Please design the floor of a toy's battery block. The datum is the middle of its underside, x forward.

- **Cover:** 31.8 mm square, corner radius 3.9 mm, walls 1.1 mm, starting 3.2 mm up. Two bosses hang from its roof to 8.4 mm, at (12, -12) and (-12, 12), with pilots for 1.7 x 6 mm screws that have 3.2 mm heads.
- **Circuit board:** 28.8 mm square, 0.8 mm thick, underside at 7.6 mm, with 2 mm holes under those bosses. Plugs are pushed down on it at x = -12, y = -12, -4 and 4. A charge socket sits at its edge at x = -1, on the -y side.
- **Bricks below:** studs 4.9 x 1.8 mm on an 8 mm grid, four each way, the outermost at ±12 mm.

Pulling the block off its studs takes about 20 N. The cell inside must stay out of a child's reach without a tool, and pupils should see the board from below. 20,000 a year.

The board has to be seen and the studs pull hard, so I choose clear polycarbonate, injection moulded.

Two columns, 5.4 mm across, rise to 7.6 mm under the cover's bosses, so the same two screws close the block and clamp the board. The heads seat at 5.9 mm with 1.7 mm of plastic above them, and 3.5 mm of thread reaches the boss. The head ends 4.5 mm up, so a stud still fits in the same cell below.

Four slim posts carry the rest of the board: two between the plug positions, one by the charge socket and one in a free corner.

A lip 1.5 mm high fits inside the cover with 0.1 mm of clearance and locates it. Underneath, a 1.2 mm roof leaves 2 mm for the studs. The low walls press only 0.02 mm into them, as they hardly give.

CAD program (FreeCAD, mm):

```python
"""Battery base."""

from math import radians, sqrt, tan

import FreeCAD as App
import Part
from FreeCAD import Vector

PITCH = 8
PLATE_H = 3.2
STUD_D = 4.9
PLAY = 0.1  # each face stands this far inside its cell of the grid
GRIP_H = 2  # straight band that grips
LIGHT_GRIP = 0.02  # a plate's low walls and tubes press this far into a stud; this needs moulds that hold gripping sizes to 0.02
TUBE_D = PITCH * sqrt(2) - STUD_D + LIGHT_GRIP
TUBE_BORE = 4.3  # 4.9 leaves too thin a wall
DRAFT = 0.6
SLOPE = tan(radians(DRAFT))
WALL = 1.1
LIP_T = 1.1
BATTERY_W = 4 * PITCH - 2 * PLAY
BATTERY_R = 3.9
BATTERY_LIP_H = 1.5
BOARD_Z = 7.6
SCREWS = [(1.5 * PITCH, -1.5 * PITCH), (-1.5 * PITCH, 1.5 * PITCH)]
SCREW_SEAT = 5.9
SCREW_HOLE = 2
SCREW_WELL_D = 3.4
RESTS, REST_D = [(12, 12), (-12, -8), (-12, 0), (-1, -11)], 2  # posts under the board


def grid(nx, ny):
    return [((i - (nx - 1) / 2) * PITCH, (j - (ny - 1) / 2) * PITCH) for i in range(nx) for j in range(ny)]


def rounded_square(width, radius, z):
    c = width / 2 - radius
    centres = [(c, c), (-c, c), (-c, -c), (c, -c)]
    arcs = [
        Part.makeCircle(radius, Vector(x, y, z), Vector(0, 0, 1), 90 * i, 90 * (i + 1))
        for i, (x, y) in enumerate(centres)
    ]
    edges = []
    for arc, following in zip(arcs, arcs[1:] + arcs[:1]):
        start = arc.valueAt(arc.LastParameter)
        end = following.valueAt(following.FirstParameter)
        edges += [arc, Part.makeLine(start, end)]
    return Part.Wire(edges)


def rounded_block(width, radius, z, height):
    return Part.Face(rounded_square(width, radius, z)).extrude(Vector(0, 0, height))


def underside(n, corner):
    """The room under a square plate. Walls and tubes grip the studs in a straight band."""
    room = rounded_block((n - 1) * PITCH + STUD_D - 2 * LIGHT_GRIP, corner, 0, GRIP_H)
    tube = Part.makeCylinder(TUBE_D / 2, GRIP_H).cut(Part.makeCylinder(TUBE_BORE / 2, GRIP_H))
    return room.cut([tube.translated(Vector(x, y, 0)) for x, y in grid(n - 1, n - 1)])


def screw_wells():
    wells = []
    for x, y in SCREWS:
        foot = Vector(x, y, GRIP_H)
        well = Part.makeCone(SCREW_WELL_D / 2 + 0.05, SCREW_WELL_D / 2, SCREW_SEAT - GRIP_H, foot)
        wells.append(well.fuse(Part.makeCylinder(SCREW_HOLE / 2, BOARD_Z - GRIP_H, foot)))
    return wells


lip_w, lip_r = BATTERY_W - 2 * (WALL + PLAY), BATTERY_R - WALL - PLAY

inset = PLATE_H * SLOPE
plate = Part.makeLoft(
    [
        rounded_square(BATTERY_W, BATTERY_R, 0),
        rounded_square(BATTERY_W - 2 * inset, BATTERY_R - inset, PLATE_H),
    ],
    True,
    True,
)
plate = plate.cut(underside(4, STUD_D / 2 - LIGHT_GRIP))

# the lip that locates the cover, with its hollow stopping at the screw posts
posts = [
    Part.makeCylinder(lip_r, BATTERY_LIP_H, Vector(x, y, PLATE_H)).rotated(
        Vector(x, y, 0), Vector(0, 0, 1), 0 if x > 0 else 180  # seam towards the outer wall
    )
    for x, y in SCREWS
]
hollow = rounded_block(lip_w - 2 * LIP_T, lip_r - LIP_T, PLATE_H, BATTERY_LIP_H).cut(posts)
lip = rounded_block(lip_w, lip_r, PLATE_H, BATTERY_LIP_H).cut(hollow)

lip_top = PLATE_H + BATTERY_LIP_H
post_tops = [Part.makeCone(lip_r, lip_r - 0.05, BOARD_Z - lip_top, Vector(x, y, lip_top)) for x, y in SCREWS]
rests = [Part.makeCone(REST_D / 2, REST_D / 2 - 0.1, BOARD_Z - PLATE_H, Vector(x, y, PLATE_H)) for x, y in RESTS]

base = plate.multiFuse([lip] + post_tops + rests).removeSplitter()
base = base.cut(screw_wells()).removeSplitter()

result = base
Part.show(result)
```
